Turning shoulder of a grinding robot. Datum: vertical axis 1 and the foot face; mm.

- Below: reducer, pilot Ø210, 12 M10 on Ø234. Inside it a Ø127.5 gear reaches 25 up; a fixed Ø55 cable tube passes, with a 55 × 68 × 8 seal.
- Motor 1: upright, 81 behind, face 49 up; pilot Ø95, four M8 on Ø115; pinion Ø40.5.
- Axis 2: level, 150 forward, 243 up. Motor face 25 to the near side, pilot Ø110, four M8 on Ø145. Reducer face 72 to the far side, pilot Ø148 × 32, 16 M8 on Ø168. These pilots must share a centre.
- Hood: seat 155 up, four M5. Motor 2's cover: seat 90 to the near side, four M6 at radius 78.
- Cable outlet: far wall, Ø40, 72 forward, 107 up; four M4 on a 42 square.
- Encoder board's bracket: 155 up, two M4, 45.5 forward, 28 to each side.
- Base's end stop: reaches in to radius 151.5, up to 18 above the foot; 12 kN.
- Axis 2: 870 N m held, 2,250 peak.
- Two M10 lifting eyes.
- Grease sealed from cables; dusty cell.
- 300 yearly.

Two drives at right angles, two grease rooms and a cable room in one piece call for a cored casting, and 300 a year suits sand. I choose ductile iron because it is more than twice as stiff as aluminium and the reducer at the shoulder turns against it with 2,250 N m.

The side walls are 12 mm thick. A floor 19 mm thick, and 16 under motor 1, parts the gear room from the cables. Two of motor 1's four threads, those toward axis 1, go through it into the grease, so their screws are set in threadlocker, which seals them. Between motor 2 and its reducer I leave a bulkhead, at least 21 mm thick behind the motor's screws, so their blind threads do not break into the grease.

The far side flares into a round seat for the reducer. Its pilot and the motor's are bored in one holding, which puts them on one centre.

A lug 15 mm wide is cast on at the front and reaches out to radius 166, where it meets the end stop. Two posts on the sides take the lifting eyes. The part is cast on its side and milled from four sides.

CAD program (FreeCAD, mm):

```python
"""Turret. The origin lies on axis 1, 111 below the foot face; x runs to the rear, y to the far side, z up."""

import FreeCAD as App
import Part
from FreeCAD import Vector
import math

SHOULDER_X, SHOULDER_Z = -150, 354  # axis 2
DRAFT, STOCK, SPOT, PRINT = 1, 3, 1.5, 25  # castings: degrees, machining stock, stock under a screw's head, reach of a cored opening past its face
LEAD_IN = 0.6
MILLED = 0.1  # on a wide seat that only centres
PITCH = {3: 0.5, 4: 0.7, 5: 0.8, 6: 1, 8: 1.25, 10: 1.5, 12: 1.75}
TAP_DRILL = {3: 2.5, 4: 3.3, 5: 4.2, 6: 5, 8: 6.8, 10: 8.5, 12: 10.2}
DRILL_POINT = 140
GROOVE_DEPTH = 1.55
MARK_D, MARK_DEPTH = 4, 5  # a pair of holes across each joint takes a two-pin gauge at the axis's zero
DRUM_R = 149
RING_PILOT = 210
RING_CIRCLE = 234
TUBE_D = 55
MODULE = 1.5
GEAR_TEETH = 83
PINION_TEETH = 25
GEAR_FOOT = 120
MOTOR_1_X, MOTOR_1_Z = MODULE * (GEAR_TEETH + PINION_TEETH) / 2, 160
PINION_ROOM = 56
TUBE_SEAL = (55, 68, 8)
TURRET_FOOT, SKIRT_TOP, SKIRT_ROUND, LEDGE_COVE = 111, 180, 12, 5
TURRET_HALF, TURRET_FRONT, TURRET_TOP, TURRET_CORNER = 88, 139, 266, 15
GEAR_ROOM_TOP, TURRET_FLOOR, TURRET_CEILING = 144, 163, 252
ROOM_HALF, ROOM_FRONT, ROOM_R, ROOM_BACK, ROOM_MOUTH = 76, 127, 141, 134, -33
POST_X, POST_Y, POST_D, POST_THREAD = -21, 113, 27, 10  # posts for DIN 580 lifting eyes, which turn clear of the hood
LUG_TIP, LUG_FOOT, LUG_TOP, LUG_WIDTH = 166, 116, 130, 15
WALL_HOLES_AT, WALL_HOLES_PITCH = (62, 246), (43, 13)
NIPPLE_Z, DRAIN_Z, DRAIN_ANGLE = 141, 153, -36
DRAIN_POCKET_R, DRAIN_POCKET_D = 102, 16  # cored up from the gear room to the drain, clear of the seat of motor 1
GLAND_AT = (-72, 218)  # far wall
HOOD_FRONT = -59
FLUTE_X = 43
FLUTE_Y = 82
FLUTE_CIRCLE = 143
FLUTE_ANGLE = 14
BRACKET_SCREW_X, BRACKET_SCREW_Y = -45.5, 28
SHOULDER_R, LOBE_R, LOBE_AT, LOBE_BLEND = 88.5, 40.5, (48, -84), 75
SHOULDER_SEAT = 90
SHOULDER_SCREW_R = 78
SHOULDER_SCREW_ANGLES = (0, 68, 180, 248)
MOTOR_2_SEAT, MOTOR_2_TURN, BULKHEAD = 25, -11, 15
LOBE_WAY_AT, LOBE_WAY_D = (53, -97), 36  # cable way from the turret into the cover
REDUCER_SEAT = 72
CASE_BOSS, CASE_FLARE = 16, 10  # on the far side the shoulder flares by 6 to the flange of reducer 2, the smallest that holds the payload: length of the seat and of its flare


class Motor:
    """An AC servo with brake and encoder."""

    def __init__(self, frame, corner, pilot, circle, screw):
        self.frame = frame
        self.corner = corner
        self.pilot = pilot
        self.circle = circle
        self.screw = screw


class Cycloid:
    """A two-stage cycloidal reducer; its input gear reaches back to the motor."""

    def __init__(self, flange, pilot, pilot_length, case_circle, case_screw):
        self.flange = flange
        self.pilot = pilot
        self.pilot_length = pilot_length
        self.case_circle = case_circle
        self.case_screw = case_screw


MOTOR_1 = Motor(100, 10, 95, 115, 8)
MOTOR_2 = Motor(130, 28, 110, 145, 8)
MOTOR_PILOT = 3
REDUCER_2 = Cycloid(189, 148, 32, 168, 8)
CASE_SCREWS = 16
CASE_START = 180 / CASE_SCREWS
GLAND_FLANGE = 52
GLAND_PITCH = 42
GLAND_HOLE = 40
SIDE = App.Placement(Vector(0, 0, 0), App.Rotation(Vector(1, 0, 0), 90))
SHOULDER = App.Placement(Vector(SHOULDER_X, 0, SHOULDER_Z), App.Rotation(Vector(1, 0, 0), 90))


def sin(angle):
    return math.sin(math.radians(angle))


def cos(angle):
    return math.cos(math.radians(angle))


def tan(angle):
    return math.tan(math.radians(angle))


def polar(r, angle, centre=(0, 0)):
    return centre[0] + r * cos(angle), centre[1] + r * sin(angle)


def ring(d, count, start=0, centre=(0, 0)):
    return [polar(d / 2, start + 360 * k / count, centre) for k in range(count)]


def corners(size, centre=(0, 0)):
    return [(centre[0] + u * size[0] / 2, centre[1] + v * size[1] / 2) for u, v in ((1, 1), (-1, 1), (-1, -1), (1, -1))]


def moved(shape, place):
    return shape.transformed(place.toMatrix())


def spot(side, level, u, v):
    """A point of a face that looks toward side ("+Y" to "-Z"); u and v are the other two coordinates."""
    return Vector(u, level, v) if side[1] == "Y" else Vector(u, v, level)


def face_place(side, level, u=0, v=0):
    x_dir, z_dir = Vector(1, 0, 0), spot(side, int(side[0] + "1"), 0, 0)
    return App.Placement(spot(side, level, u, v), App.Rotation(x_dir, z_dir.cross(x_dir), z_dir, "ZXY"))


def at_places(tool, side, level, points):
    return [moved(tool, face_place(side, level, *point)) for point in points]


def outline(start, *steps):
    """A face in XY. Each step is a line to a point, or an arc through one point to another; the last ends at the start."""
    edges = []
    for step in steps:
        if isinstance(step[0], tuple):
            through, end = step
            edges.append(Part.Arc(Vector(*start), Vector(*through), Vector(*end)).toShape())
        else:
            end = step
            edges.append(Part.LineSegment(Vector(*start), Vector(*end)).toShape())
        start = end
    return Part.Face(Part.Wire(edges))


def revolved(profile):
    """A solid about z through (radius, z) points."""
    face = outline(*profile, profile[0]).rotated(Vector(0, 0, 0), Vector(1, 0, 0), 90)
    return face.revolve(Vector(0, 0, 0), Vector(0, 0, 1), 360)


def point_length(d):
    return d / 2 / tan(DRILL_POINT / 2)


def tapped(side, level, points, size, depth, through=False):
    """Threads of a size and depth; a blind one is drilled three pitches deeper."""
    r, core = size / 2, TAP_DRILL[size] / 2
    drilled = depth + 3 * PITCH[size]
    tip = [(0, -depth)] if through else [(core, -depth), (core, -drilled), (0, -drilled - point_length(2 * core))]
    return at_places(revolved([(0, 0), (r, 0), (r, -depth), *tip]), side, level, points)


def seat(side, level, points, d, depth, lead_in=LEAD_IN):
    """A bored seat with a lead-in."""
    r = d / 2
    mouth = [(r + lead_in, 0), (r, -lead_in)] if lead_in else [(r, 0)]
    return at_places(revolved([(0, 0), *mouth, (r, -depth), (0, -depth)]), side, level, points)


def faced(side, level, points, width, length, corner, height=2 * STOCK, angle=0):
    """A milled face: the stock above it goes, within a rounded rectangle."""
    return at_places(prism(rounded(width, length, corner, angle=angle), 0, height), side, level, points)


def disc(side, level, centre, d, height=2 * STOCK):
    return at_places(Part.makeCylinder(d / 2, height), side, level, [centre])


def port(place, size, depth, drilled):
    """A tapped cross hole, drilled in a jig along -z of its place."""
    r, core = size / 2, TAP_DRILL[size] / 2
    return [moved(revolved([(0, 1), (r, 1), (r, -depth), (core, -depth), (core, -drilled), (0, -drilled - core / tan(59))]), place)]


def mark(place):
    """A mastering hole, drilled in a jig along -z of its place."""
    r = MARK_D / 2
    return [moved(revolved([(0, 2), (r, 2), (r, -MARK_DEPTH), (0, -MARK_DEPTH - r / tan(59))]), place)]


def radial(r, angle, z):
    """A place on a cylinder about z, looking outward."""
    x_dir, z_dir = Vector(0, 0, 1), Vector(*polar(1, angle))
    return App.Placement(Vector(*polar(r, angle), z), App.Rotation(x_dir, z_dir.cross(x_dir), z_dir, "ZXY"))


def rounded(width, length, corner, centre=(0, 0), angle=0):
    """A rounded rectangle."""
    steps = []
    for k, middle in enumerate(corners((width - 2 * corner, length - 2 * corner))):
        steps.append(polar(corner, 90 * k, middle))
        steps.append((polar(corner, 90 * k + 45, middle), polar(corner, 90 * k + 90, middle)))
    face = outline(steps[-1][1], *steps)
    return face.rotated(Vector(0, 0, 0), Vector(0, 0, 1), angle).translated(Vector(*centre))


def prism(face, start, end):
    """The face drawn from start to end along z."""
    return face.translated(Vector(0, 0, start)).extrude(Vector(0, 0, end - start))


def cylinder(d, start, end, centre=(0, 0)):
    return Part.makeCylinder(d / 2, end - start, Vector(*centre, start))


def drafted(section, *levels):
    """A solid through sections at these levels; section(inset) gives the face, which draws in with the distance from level 0."""
    wires = [section(abs(level) * tan(DRAFT)).OuterWire.translated(Vector(0, 0, level)) for level in levels]
    return Part.makeLoft(wires, True, True)


def span(u0, u1, v0, v1):
    return outline((u0, v0), (u1, v0), (u1, v1), (u0, v1), (u0, v0))


CENTRE = [(0, 0)]
AXIS_2 = (SHOULDER_X, SHOULDER_Z)
MOTOR_1_AT = (MOTOR_1_X, 0)
RING_POINTS = ring(RING_CIRCLE, 12, 15)
HOOD_POINTS = [(FLUTE_X, FLUTE_Y), polar(FLUTE_CIRCLE, FLUTE_ANGLE), polar(FLUTE_CIRCLE, -FLUTE_ANGLE), (FLUTE_X, -FLUTE_Y)]
BRACKET_POINTS = [(BRACKET_SCREW_X, y) for y in (-BRACKET_SCREW_Y, BRACKET_SCREW_Y)]
GLAND_FACE = TURRET_HALF - SPOT
TURRET_CUTS = [
    disc("-Z", TURRET_FOOT, (0, 0), 2 * DRUM_R + 10, 7),
    seat("-Z", TURRET_FOOT, CENTRE, RING_PILOT + MILLED, 9),
    seat("-Z", GEAR_ROOM_TOP, CENTRE, TUBE_SEAL[1], TUBE_SEAL[2]),
    tapped("-Z", TURRET_FOOT, RING_POINTS, 10, 18),
    faced("+Z", TURRET_TOP, [(HOOD_FRONT - 0.5 + 110, 0)], 220, 270, 25),
    faced("+Z", MOTOR_1_Z, [(MOTOR_1_X - 0.5, 0)], MOTOR_1.frame + 4, MOTOR_1.frame + 3, 10, STOCK + 1),
    seat("+Z", MOTOR_1_Z, [MOTOR_1_AT], MOTOR_1.pilot, MOTOR_PILOT + GROOVE_DEPTH, 0),
    *[tapped("+Z", MOTOR_1_Z, [polar(MOTOR_1.circle / 2, side * angle, MOTOR_1_AT) for side in (1, -1)], MOTOR_1.screw, MOTOR_1_Z - GEAR_ROOM_TOP, through)
      for angle, through in ((45, False), (135, True))],
    tapped("+Z", TURRET_TOP, HOOD_POINTS, 5, 13),
    tapped("+Z", TURRET_TOP, BRACKET_POINTS, 4, 8),
    tapped("+Z", TURRET_TOP, [(POST_X, POST_Y), (POST_X, -POST_Y)], POST_THREAD, 20),
    faced("-Y", -SHOULDER_SEAT, [(SHOULDER_X + 4, SHOULDER_Z - 22)], 200, 240, 25),
    faced("-Y", -MOTOR_2_SEAT, [AXIS_2], MOTOR_2.frame + 3, MOTOR_2.frame + 3, MOTOR_2.corner + 1, STOCK + 1, MOTOR_2_TURN),
    seat("-Y", -MOTOR_2_SEAT, [AXIS_2], MOTOR_2.pilot, MOTOR_PILOT + 1),
    tapped("-Y", -MOTOR_2_SEAT, ring(MOTOR_2.circle, 4, 45 + MOTOR_2_TURN, AXIS_2), MOTOR_2.screw, 15),
    tapped("-Y", -SHOULDER_SEAT, [polar(SHOULDER_SCREW_R, angle, AXIS_2) for angle in SHOULDER_SCREW_ANGLES], 6, 14),
    tapped("-Y", -TURRET_HALF, corners(WALL_HOLES_PITCH, WALL_HOLES_AT), 5, 7),
    disc("+Y", REDUCER_SEAT, AXIS_2, REDUCER_2.flange + 5),
    faced("+Y", GLAND_FACE, [GLAND_AT], GLAND_FLANGE + 6, GLAND_FLANGE + 6, 10, 2),
    seat("+Y", REDUCER_SEAT, [AXIS_2], REDUCER_2.pilot, REDUCER_2.pilot_length + 2),
    tapped("+Y", REDUCER_SEAT, ring(REDUCER_2.case_circle, CASE_SCREWS, CASE_START, AXIS_2), REDUCER_2.case_screw, 16),
    disc("+Y", ROOM_HALF - 1, GLAND_AT, GLAND_HOLE, GLAND_FACE - ROOM_HALF + 1),
    tapped("+Y", GLAND_FACE, corners((GLAND_PITCH,) * 2, GLAND_AT), 4, GLAND_FACE - ROOM_HALF, True),
]
NIPPLE_PORT = port(radial(DRUM_R, 180, NIPPLE_Z), 6, 8, DRUM_R - RING_PILOT / 2 + 6)
DRAIN_PORT = port(radial(DRUM_R, DRAIN_ANGLE, DRAIN_Z), 10, 14, DRUM_R - DRAIN_POCKET_R)
SHOULDER_PORTS = [port(SHOULDER * radial(SHOULDER_R + 0.7, angle, -20), 8, 11.5, 17) for angle in (205, 95)]  # grease in and out
TURRET_PORTS = [NIPPLE_PORT, DRAIN_PORT, *SHOULDER_PORTS]
TURRET_MARKS = [mark(radial(DRUM_R, 45, TURRET_FOOT + 10)), mark(SHOULDER * radial(SHOULDER_R, 225, -42))]


def shoulder_outline(inset=0):
    """The shoulder's circle and its lobe, about axis 2."""
    gap = math.hypot(*LOBE_AT)
    to_hub, to_lobe = SHOULDER_R + LOBE_BLEND, LOBE_R + LOBE_BLEND
    angle = math.degrees(math.atan2(LOBE_AT[1], LOBE_AT[0]) - math.acos((to_hub**2 + gap**2 - to_lobe**2) / (2 * to_hub * gap)))
    blend = polar(to_hub, angle)
    lobe_angle = math.degrees(math.atan2(blend[1] - LOBE_AT[1], blend[0] - LOBE_AT[0]))
    hub, lobe = SHOULDER_R - inset, LOBE_R - inset
    return outline(
        polar(hub, 0),
        (polar(hub, 120), polar(hub, angle)),
        (polar(LOBE_BLEND + inset, (angle + lobe_angle) / 2 + 180, blend), polar(lobe, lobe_angle, LOBE_AT)),
        (polar(lobe, -70, LOBE_AT), polar(lobe, 0, LOBE_AT)),
        polar(hub, 0),
    )


def turret_plan(half, rear_r, front, corner, back=None):
    """Flat sides and a round back; the front is round (a radius) or flat (a negative x)."""

    def rounding(r):
        """The corner between a flat side and a round end: its point on the side, its middle, its point on the end."""
        centre = (math.sqrt((r - corner) ** 2 - (half - corner) ** 2), half - corner)
        turn = math.degrees(math.atan2(centre[1], centre[0]))
        return (centre[0], half), polar(corner, (90 + turn) / 2, centre), polar(r, turn)

    def near(point):
        return point[0], -point[1]

    flat, middle, end = rounding(rear_r)
    if back:
        edge = math.degrees(math.acos(back / rear_r))
        halfway = polar(rear_r, (edge + math.degrees(math.atan2(end[1], end[0]))) / 2)
        steps = [(near(halfway), polar(rear_r, -edge)), polar(rear_r, edge), (halfway, end)]
    else:
        steps = [((rear_r, 0), end)]
    steps.append((middle, flat))
    if front > 0:
        nose_flat, nose_middle, nose_end = [(-x, y) for x, y in rounding(front)]
        steps += [nose_flat, (nose_middle, nose_end), ((-front, 0), near(nose_end)), (near(nose_middle), near(nose_flat))]
    else:
        steps += [(front, half), (front, -half)]
    steps += [near(flat), (near(middle), near(end))]
    return outline(near(end), *steps)


def turret_walls(start, end):
    """The turret's walls with the two posts for lifting eyes."""
    walls = prism(turret_plan(TURRET_HALF, DRUM_R, TURRET_FRONT, TURRET_CORNER), start, end)
    for side in (1, -1):
        root, tip = side * ROOM_HALF, (POST_X, side * POST_Y)
        left, right = polar(POST_D / 2, side * 176, tip), polar(POST_D / 2, side * 4, tip)
        post = outline(left, (left[0] - 1.8, root), (right[0] + 1.8, root), right, (polar(POST_D / 2, side * 90, tip), left))
        walls = walls.fuse(prism(post, start, end))
    walls = walls.removeSplitter()
    roots = [e for e in walls.Edges
             if e.BoundBox.ZLength > 1 and abs(abs(e.CenterOfMass.y) - TURRET_HALF) < 0.01 and abs(e.CenterOfMass.x - POST_X) < POST_D]
    return walls.makeFillet(LEDGE_COVE + 1, roots)


def case_boss():
    """The seat of reducer 2's flange, about axis 2; it is flat toward the hood."""
    r, face, root = REDUCER_2.flange / 2, -REDUCER_SEAT - STOCK, CASE_BOSS - REDUCER_SEAT
    boss = revolved([(0, face), (r, face), (r + (root - face) * tan(DRAFT), root), (SHOULDER_R - 1, root + CASE_FLARE), (0, root + CASE_FLARE)])
    return boss.common(drafted(lambda inset: span(-2 * r, SHOULDER_R + 2 - inset, -2 * r, 2 * r), 0, face - 1))


def turret_skin():
    low, high = TURRET_FOOT - STOCK - DRUM_R * tan(DRAFT), TURRET_TOP + STOCK + 2
    shoulder, ledge = (DRUM_R, SKIRT_TOP - SKIRT_ROUND + 2), (DRUM_R - SKIRT_ROUND, SKIRT_TOP)
    crown = (0, SKIRT_TOP + ledge[0] * tan(2 * DRAFT))
    walls = turret_walls(shoulder[1], high + 1)

    # between ledge and walls; it runs out at the skirt's round
    cove = revolved([crown, (2 * ledge[0], 2 * SKIRT_TOP - crown[1]), (2 * ledge[0], low), (0, low)])
    cove = cove.rotated(Vector(0, 0, 0), Vector(0, 0, 1), 180).fuse(walls)
    roots = [e for e in cove.Edges
             if SKIRT_TOP - 1 < e.CenterOfMass.z < crown[1] and all(math.hypot(v.X, v.Y) < DRUM_R + 1 for v in e.Vertexes)]
    cove = cove.makeFillet(LEDGE_COVE, roots)
    cove = cove.common(revolved([(0, shoulder[1]), (ledge[0] - 1, shoulder[1]), (ledge[0] - 1, SKIRT_TOP - 1), (ledge[0] - 17, SKIRT_TOP + 15), (0, SKIRT_TOP + 15)]))

    width, rise = shoulder[0] - ledge[0], ledge[1] - shoulder[1]
    sagitta = SKIRT_ROUND - math.sqrt(SKIRT_ROUND**2 - (width**2 + rise**2) / 4)
    middle = polar(sagitta, math.degrees(math.atan2(width, rise)), ((shoulder[0] + ledge[0]) / 2, (shoulder[1] + ledge[1]) / 2))
    skirt = revolved([shoulder, (middle, ledge), crown, (0, low - 1), (DRUM_R, low - 1)])
    skirt = skirt.rotated(Vector(0, 0, 0), Vector(0, 0, 1), 180)
    skin = skirt.multiFuse([walls, cove]).removeSplitter()

    step = (SHOULDER_X + SHOULDER_R - 3, TURRET_TOP - 6)

    def side_view(inset):
        return span(-DRUM_R - 9 + inset, DRUM_R + 9 - inset, low + inset, high - inset)

    def notch(inset):
        """The space above the step under the shoulder."""
        return outline(
            (-DRUM_R - 10, step[1] - inset),
            (step[0], step[1] - inset),
            (polar(inset, -45, step), (step[0] + inset, step[1])),
            (step[0] + inset, high + 2),
            (-DRUM_R - 10, high + 2),
            (-DRUM_R - 10, step[1] - inset),
        )

    skin = skin.common(moved(drafted(side_view, -DRUM_R - 1, 0, DRUM_R + 1), SIDE))
    # the shoulder fills the middle
    skin = skin.cut([moved(drafted(notch, side * 20, side * (DRUM_R + 1)), SIDE) for side in (1, -1)])

    bosses = [moved(drafted(lambda inset: shoulder_outline(inset - 1), 0, level), SHOULDER) for level in (SHOULDER_SEAT + STOCK, -REDUCER_SEAT - STOCK)]
    bosses.append(moved(case_boss(), SHOULDER))

    def lug(inset):
        return rounded(30 - 2 * inset, LUG_TOP - LUG_FOOT - 2 * inset, 2 - inset, (15 - LUG_TIP, (LUG_TOP + LUG_FOOT) / 2))

    bosses.append(moved(drafted(lug, -LUG_WIDTH / 2, 0, LUG_WIDTH / 2), SIDE))
    for boss in bosses:
        skin = skin.fuse(boss)
    return skin.removeSplitter()


def gear_room(reducer, motor_seat):
    """The grease room of axis 2, from the reducer's seat to the motor's pilot."""
    wide, neck, pilot = reducer.pilot / 2 + STOCK, reducer.pilot / 2 - STOCK, MOTOR_2.pilot / 2 - 5
    step, bulkhead = reducer.pilot_length + 4 - REDUCER_SEAT, motor_seat - BULKHEAD - 7
    return revolved([(0, -REDUCER_SEAT - PRINT), (neck, -REDUCER_SEAT - PRINT), (neck, step), (wide, step + 2 * STOCK), (wide, bulkhead - 6),
                     (wide - 6, bulkhead), (pilot, bulkhead + 7), (pilot, motor_seat + PRINT), (0, motor_seat + PRINT)])


def turret_room():
    room = prism(turret_plan(ROOM_HALF, ROOM_R, ROOM_FRONT, 10, ROOM_BACK), TURRET_FLOOR, TURRET_CEILING)
    well = rounded(MOTOR_2.frame + 5, MOTOR_2.frame + 5, MOTOR_2.corner + 2, angle=MOTOR_2_TURN)
    return room.multiFuse([
        prism(turret_plan(ROOM_HALF, ROOM_R, ROOM_MOUTH, 10, ROOM_BACK), TURRET_CEILING, TURRET_TOP + PRINT),
        cylinder(RING_PILOT - 2 * STOCK, TURRET_FOOT - PRINT, GEAR_ROOM_TOP),
        cylinder(PINION_ROOM, GEAR_FOOT - STOCK, GEAR_ROOM_TOP, MOTOR_1_AT),
        cylinder(TUBE_D + 4, GEAR_ROOM_TOP, TURRET_FLOOR),
        cylinder(MOTOR_1.pilot - 12, GEAR_ROOM_TOP - 8, TURRET_FLOOR, MOTOR_1_AT),
        cylinder(DRAIN_POCKET_D, GEAR_ROOM_TOP - 8, DRAIN_Z + 1, polar(DRAIN_POCKET_R, DRAIN_ANGLE)),
        moved(gear_room(REDUCER_2, MOTOR_2_SEAT), SHOULDER),
        moved(prism(well, MOTOR_2_SEAT + STOCK, SHOULDER_SEAT + PRINT), SHOULDER),
        moved(cylinder(LOBE_WAY_D, 20, SHOULDER_SEAT + PRINT, LOBE_WAY_AT), SHOULDER),
    ]).removeSplitter()


part = turret_skin().cut(turret_room())
for tools in [*TURRET_CUTS, *TURRET_PORTS, *TURRET_MARKS]:
    part = part.cut(tools)

result = part
Part.show(result)
```
